- Closes the gap between the front of a mower's steel cutter housing and the ground, so that stones stay in. Grass must still pass under it.
- Datum: a level row of eight M6 threads, 55 mm apart, in the housing's flat front wall. The flat is 460 mm wide.
- A steel strip, 440 × 20 mm and centred on the row, clamps the part to the wall.
- The housing's flat wall ends 44 mm below the row. From there the steel slopes back under the housing, to its lowest edge 68 mm below the row. The blades' tips pass 40 mm behind the wall.
- At the lowest cut the ground is 88 mm below the row, at the highest 188 mm.
- It is dragged over grass, stumps and stones, forward and in reverse, in sun, rain and frost.
- One a machine, 40 a year, and more as spares.

A rigid apron would catch on the first stump, so this has to be a skirt that gives way in narrow pieces and falls back. I cut it from 4 mm EPDM, which stands sun and frost. A laser cuts the whole outline from flat sheet, so spares need no tool.

It is 440 mm wide, as long as the clamp strip, and reaches 83 mm below the screws. At the lowest cut that covers the gap under the steel down to 5 mm off the ground; at higher cuts the gap below it grows with the height. At the highest it is 105 mm, and there the curtain does not keep stones in. Longer flaps are no cure. These hang 39 mm below the end of the flat wall, and the blades' tips pass 40 mm behind it, so a flap that is pushed back just stays short of them. To end 5 mm off the ground at the highest cut, flaps would have to hang 139 mm below the wall's end: at a low cut they would trail under the housing to the blades, and at a high one a stump would push them there. And at any cut a stump that lifts a flap opens the gap. So before the mower runs at all, a label on it and its manual must keep everybody out of the stones' reach at every cut, which a thrown-object test at the highest cut has to measure. With the blades so near the wall I have no cure for the high cuts, and put the choice to the lead engineer: a housing whose front wall stands 100 mm further ahead of the blades, with flaps that reach 183 mm below the screws, or this curtain with its gap. The label, the manual and the test are needed with either.

Seven slits make eight flaps, one under each screw, so a flap that is pulled hangs on its own screw. The slits are 4 mm wide with round ends, so they do not tear on. They stop 12 mm below the row, just under the strip's edge, and the clamped hem stays whole.

The holes are 6.6 mm, and the rubber reaches 12 mm above them.

The part in CadQuery (millimetres):

```python
"""Curtain. Origin in the middle of the row of screws, y up the wall, seat on the wall at z = 0.
CURTAIN_LOW and CURTAIN_ZS are heights above the ground at a cut of 110."""

import cadquery as cq

CLEAR = {3: 3.4, 4: 4.5, 5: 5.5, 6: 6.6, 8: 9, 10: 11, 12: 13.5}  # clearance holes, ISO 273
CURTAIN_T = 4
CURTAIN_LOW = 85
CURTAIN_HEM = 12
FLAP_W = 55
FLAPS, CURTAIN_ZS = (8, 6), (168, 182)  # flaps, with a screw over each, and the height of the screws; the first of each pair is this curtain's, the second belongs to another
CURTAIN_SCREWS = [[(k - (count - 1) / 2) * FLAP_W for k in range(count)] for count in FLAPS]
flaps = FLAPS[0]
screws = CURTAIN_SCREWS[0]
z = CURTAIN_ZS[0]

curtain = (
    cq.Workplane("XY", origin=(0, CURTAIN_LOW - z, 0))
    .box(flaps * FLAP_W, z + CURTAIN_HEM - CURTAIN_LOW, CURTAIN_T, centered=(True, False, False))
    .rarray(FLAP_W, 1, flaps - 1, 1)
    .slot2D(2 * (z - CURTAIN_HEM - CURTAIN_LOW), CURTAIN_T, 90)
    .cutBlind(CURTAIN_T)
    .pushPoints([(x, z - CURTAIN_LOW) for x in screws])
    .circle(CLEAR[6] / 2)
    .cutBlind(CURTAIN_T)
)

result = curtain
```
